The top of a draining table for cheese and meat is an open tray with at least 1.2 m² of flat floor, a rim 35 mm high or more, and inside radii of 3 mm or more; it carries 1,500 N spread out and is hosed down daily with hot water and detergent, without brine. It lies on a flat frame 840 x 1,640 mm outside, of members 40 mm wide, with cross members centred at 0 and 400 mm either side of the middle, and drains into an upright tube of 25.4 mm outside diameter on the long centre line, 800 mm from the middle, whose mouth stands 1 mm above the frame. The frame falls 14 mm in 1,600 mm toward this tube, which is at its front end. The table must pass a 1,000 mm door and fit a 1,950 mm bay, and the 150 trays a year pay for no press tool and little skilled welding.

Folding the tray from one sheet leaves only the four corners and the drain joint to weld where food lies. I use brushed 304, 1.5 mm thick, laser cut and bent on the press brake. At 1,700 x 900 mm outside, the blank is about 1,770 x 970 mm and fits a 2,000 x 1,000 mm stock sheet.

Between cross members the floor spans 360 mm clear. A simply supported strip under 1,500 N spread over the floor sees about 47 MPa, well below yield.

Each side has three bends of 5 mm inside radius: wall, lip and downturn. The walls rise 40 mm and lean out 12°. The lip's corners are rounded to 24 mm.

At each corner the long floor bend runs on to the end wall, and a small tab of that wall covers its end, so the weld has a gap of 0.25 mm to close along the wall and under 0.75 mm at its foot. The folded walls alone meet at this seam in a sharp corner, with no radius where 3 mm is needed. So I have each seam TIG welded with 308L filler from floor to lip, on copper backing, and ground to a cove of at least 3 mm radius; between the walls this takes filler about 1.2 mm deep over the corner. The program builds the sheet as folded, without the filler, and calls for the cove in a note. The drain hole is 25.8 mm, 0.4 mm over the tube, and starts 4.5 mm from the end bend. The tube's mouth then lies 0.5 mm below the floor.

The part in FreeCAD (millimetres):

```python
"""Tray."""

import FreeCAD as App
import Part
from FreeCAD import Vector
from math import cos, radians, sin, sqrt, tan

FRAME_L = 1640
TUBE = 40
LEG_Y = (FRAME_L - TUBE) / 2
TRAY_W, TRAY_L, TRAY_DEPTH = 900, 1700, 40
SHEET = 1.5
LEAN, LIP, LIP_R, BEND_R = 12, 20, 24, 5
DROP = 10  # it runs out into the four round corners, whose cut edges are polished round
FOLD = 90 - LEAN
OUTER_R = BEND_R + SHEET
WALL_FLAT = (TRAY_DEPTH - (BEND_R + OUTER_R) * (1 - cos(radians(FOLD)))) / sin(radians(FOLD))
DROP_FLAT = (DROP - OUTER_R * (1 - cos(radians(FOLD)))) / sin(radians(FOLD))
LIP_FLAT = LIP - OUTER_R * (tan(radians(FOLD / 2)) + sin(radians(FOLD))) - DROP_FLAT * cos(radians(FOLD))
RIM = LIP + TRAY_DEPTH * tan(radians(LEAN)) + BEND_R * tan(radians(FOLD / 2))
FLOOR_W, FLOOR_L = TRAY_W - 2 * RIM, TRAY_L - 2 * RIM
# Corner seams, built here as folded: TIG weld each from floor to lip on copper backing, with 308L filler,
# and grind it to a cove of at least 3 mm radius
SEAM_GAP = 0.25  # root gap; under half the sheet at the corner's foot
SETBACK = SEAM_GAP / sqrt(2)
BEND_RUN = BEND_R * sin(radians(FOLD))
BEND_RISE = BEND_R * (1 - cos(radians(FOLD)))
NOSE, NOSE_TOP = 3.9, 4.25  # the long floor bends run on past the floor's corner, up to the end walls
TAB_W, TAB_L = 3.3, 3.5  # and the end walls reach down over their ends
SPOUT_D = 25.4
SPOUT_Y = -LEG_Y  # through the front rail, so that it drains the floor's lowest edge
DRAIN_D = SPOUT_D + 0.4  # in the tray


def bend(x, z, up, sense, reach, limits=()):
    """A bend about the axis along y through x, z, from y = -reach to reach.
    up: 1 if the sheet passes over the axis, -1 if under it.
    sense: 1 if the bend runs outward from there, -1 if inward.
    limits: functions that give the greatest y at an x of the upper face; the cut is square to the sheet."""
    corners = [(-reach, BEND_R), (reach, BEND_R), (reach, OUTER_R), (-reach, OUTER_R), (-reach, BEND_R)]
    profile = Part.Face(Part.makePolygon([Vector(x, y, z + up * r) for y, r in corners]))
    solid = profile.revolve(Vector(x, 0, z), Vector(0, up * sense, 0), FOLD)
    upper_r = OUTER_R if up > 0 else BEND_R
    # a little past both ends of the bend
    angles = [radians(a) for a in range(-4, FOLD + 5, 2)]
    for limit in limits:
        edges = []
        for r in (BEND_R - 1, OUTER_R + 1):
            points = [
                Vector(
                    x + sense * r * sin(a),
                    limit(x + sense * upper_r * sin(a)),
                    z + up * r * cos(a),
                )
                for a in angles
            ]
            curve = Part.BSplineCurve()
            curve.interpolate(Points=points, Parameters=angles)
            edges.append(curve.toShape())
        beyond = Part.makeRuledSurface(edges[0], edges[1]).extrude(Vector(0, 2 * RIM, 0))
        solid = solid.cut(beyond)
        solid = solid.cut(beyond.mirror(Vector(0, 0, 0), Vector(0, 1, 0)))
    return solid


def tray_wall(out, run):
    """The side that ends at x = out, from its floor bend outward: wall, lip and downturn,
    mitred and rounded toward the corners at y = +-run."""
    outer_run = OUTER_R * sin(radians(FOLD))
    outer_rise = OUTER_R * (1 - cos(radians(FOLD)))
    along = Vector(cos(radians(FOLD)), 0, sin(radians(FOLD)))

    def mitre(x):
        return x - out + run - SETBACK

    def corner(x):
        return run - LIP_R + sqrt(LIP_R**2 - (x - out + LIP_R) ** 2)

    def upper_face(start, stop):
        a, b = mitre(start.x), mitre(stop.x)
        return Part.Face(
            Part.makePolygon(
                [
                    Vector(start.x, -a, start.z),
                    Vector(stop.x, -b, stop.z),
                    Vector(stop.x, b, stop.z),
                    Vector(start.x, a, start.z),
                    Vector(start.x, -a, start.z),
                ]
            )
        )

    wall_foot = Vector(out - RIM + BEND_RUN, 0, SHEET + BEND_RISE)
    wall_top = wall_foot + along * WALL_FLAT
    lip_start = wall_top + Vector(outer_run, 0, outer_rise)
    lip_end = lip_start + Vector(LIP_FLAT, 0, 0)
    drop_top = lip_end + Vector(outer_run, 0, -outer_rise)
    drop_end = drop_top + Vector(along.x, 0, -along.z) * DROP_FLAT

    box = Part.makeBox(2 * out, 2 * run, 2 * TRAY_DEPTH, Vector(-out, -run, 0))
    upright = [e for e in box.Edges if abs(e.Vertexes[0].Z - e.Vertexes[1].Z) > 1]
    rounded = box.makeFillet(LIP_R, upright)
    drop_face = upper_face(drop_top, drop_end).common(rounded).Faces[0]

    # the sheet lies below its upper face
    return [
        upper_face(wall_foot, wall_top).extrude(Vector(along.z, 0, -along.x) * SHEET),
        bend(lip_start.x, lip_start.z - OUTER_R, 1, -1, run, [mitre]),
        upper_face(lip_start, lip_end).extrude(Vector(0, 0, -SHEET)),
        bend(lip_end.x, lip_end.z - OUTER_R, 1, 1, run, [mitre, corner]),
        drop_face.extrude(Vector(-along.z, 0, -along.x) * SHEET),
    ]


def corner_tabs():
    """The two tabs under the corners of an end wall."""
    fold = radians(FOLD)
    outline = [(0, 0), (0, -TAB_L), (TAB_W, -TAB_L), (BEND_RUN - SETBACK, 0), (0, 0)]
    tabs = []
    for sign in (1, -1):
        points = [
            Vector(
                FLOOR_L / 2 + BEND_RUN + y * cos(fold),
                sign * (FLOOR_W / 2 + x),
                SHEET + BEND_RISE + y * sin(fold),
            )
            for x, y in outline
        ]
        face = Part.Face(Part.makePolygon(points))
        tabs.append(face.extrude(Vector(sin(fold), 0, -cos(fold)) * SHEET))
    return tabs


def nose(x):
    """The end of a long floor bend."""
    return FLOOR_L / 2 + NOSE + (x - FLOOR_W / 2) * (NOSE_TOP - NOSE) / BEND_RUN


side_parts = tray_wall(TRAY_W / 2, TRAY_L / 2)
side_parts.append(bend(FLOOR_W / 2, SHEET + BEND_R, -1, 1, TRAY_L / 2, [nose]))
side = side_parts[0].multiFuse(side_parts[1:])

end_parts = tray_wall(TRAY_L / 2, TRAY_W / 2) + corner_tabs()
end_parts.append(bend(FLOOR_L / 2, SHEET + BEND_R, -1, 1, FLOOR_W / 2 - SEAM_GAP))
end = end_parts[0].multiFuse(end_parts[1:])

tray = Part.makeBox(FLOOR_W, FLOOR_L, SHEET, Vector(-FLOOR_W / 2, -FLOOR_L / 2, 0))
tray = tray.cut(Part.makeCylinder(DRAIN_D / 2, SHEET + 2, Vector(0, SPOUT_Y, -1)))
for angle, wall in ((0, side), (90, end), (180, side), (270, end)):
    placed = wall.copy()
    placed.rotate(Vector(0, 0, 0), Vector(0, 0, 1), angle)
    tray = tray.fuse(placed)

result = tray.removeSplitter()
Part.show(result)
```
